In our soccer robot the battery rides above a kicking solenoid, and something has to carry it. Datum: robot centre, y rearward; all seats are level, 31 mm above the floor.

- Front coil plate: top edge from y −38.5 to −32.5.
- Solenoid: an insulating pad from y −32 to 3, level with the seats. It gives off about 8 W on average, which shouldn't collect under the pack.
- Rear coil plate: y 3.5 to 11.5, M3 fixings at (±16.6, 7.5).
- Tail block: y 58.5 to 66.5, M3 threads at (±18.3, 62.5), between uprights 46 mm apart. Its top needs a tie to the rear coil plate.

The battery's sleeve is 27 mm wide and weighs about 160 g with the pack. There's 2 mm of height at most. Moving plunger ears pass 0.5 mm below the seats. Six a year.

With 2 mm above the seats and 0.5 mm below, the deck has to be a flat sheet without ribs or folds. I take 1.5 mm 6061 aluminium, laser-cut and tumbled so that no sharp edge is left near the pack.

The load is small. All 1.6 N in the middle of the free 47 mm between rear plate and tail block gives under 2 MPa. Heat decides the material: the sheet lies flat on the coil's pad and leads the warmth to the steel plate and the tail block.

It is 30 mm wide, a little more than the sleeve, and runs from y −35 to 66.5, so its front edge rests on the front coil plate. Two pairs of ears, 45 mm across, reach the screws and leave 0.5 mm to each upright. Holes of 3.4 mm take up small errors between the two blocks.

The model, in CadQuery:

```python
"""Battery deck. x and y are the robot's; z = 0 is the underside, on the seats, 31 mm above the floor."""

import cadquery as cq

STROKE = 25
PLUNGER_Y = -3
FORMER_Y = -32.5
FORMER_L = 36
REAR_YOKE_T = 8
YOKE_BACK = FORMER_Y + FORMER_L + REAR_YOKE_T
REAR_SCREW_Y = YOKE_BACK - REAR_YOKE_T / 2
EAR_L = 3
BUFFERS = 2
BUFFER_T = 8
PAD_T = 3
EAR_Y = YOKE_BACK + BUFFERS * BUFFER_T + STROKE - PLUNGER_Y
PLUNGER_L = EAR_Y + EAR_L
TAIL_Y = PLUNGER_Y + PLUNGER_L + PAD_T
TAIL_T = 8
TAIL_BACK = TAIL_Y + TAIL_T
DECK_T, DECK_HALF, DECK_FRONT, DECK_EAR_HALF, DECK_SCREW_X = 1.5, 15, -35, 22.5, 18.3
PILLAR_X = 16.6
PILLAR_Y = REAR_SCREW_Y
PILLARS = [(PILLAR_X, PILLAR_Y), (-PILLAR_X, PILLAR_Y)]
DECK_SCREWS = [(s * DECK_SCREW_X, TAIL_Y + TAIL_T / 2) for s in (1, -1)]


def deck():
    """Carries the battery, ties the rear coil plate to the tail block, and takes the kick coil's heat away from under the pack."""
    ears = (
        cq.Workplane("XY")
        .pushPoints([(0, PILLAR_Y), (0, TAIL_Y + TAIL_T / 2)])
        .rect(2 * DECK_EAR_HALF, TAIL_T)
        .extrude(DECK_T)
    )
    return (
        cq.Workplane("XY", origin=(0, DECK_FRONT, 0))
        .box(2 * DECK_HALF, TAIL_BACK - DECK_FRONT, DECK_T, centered=(True, False, False))
        .union(ears)
        .edges("|Z")
        .fillet(1.5)
        .faces(">Z")
        .workplane(origin=(0, 0, 0))
        .pushPoints(PILLARS + DECK_SCREWS)
        .hole(3.4)
    )


result = deck()
```
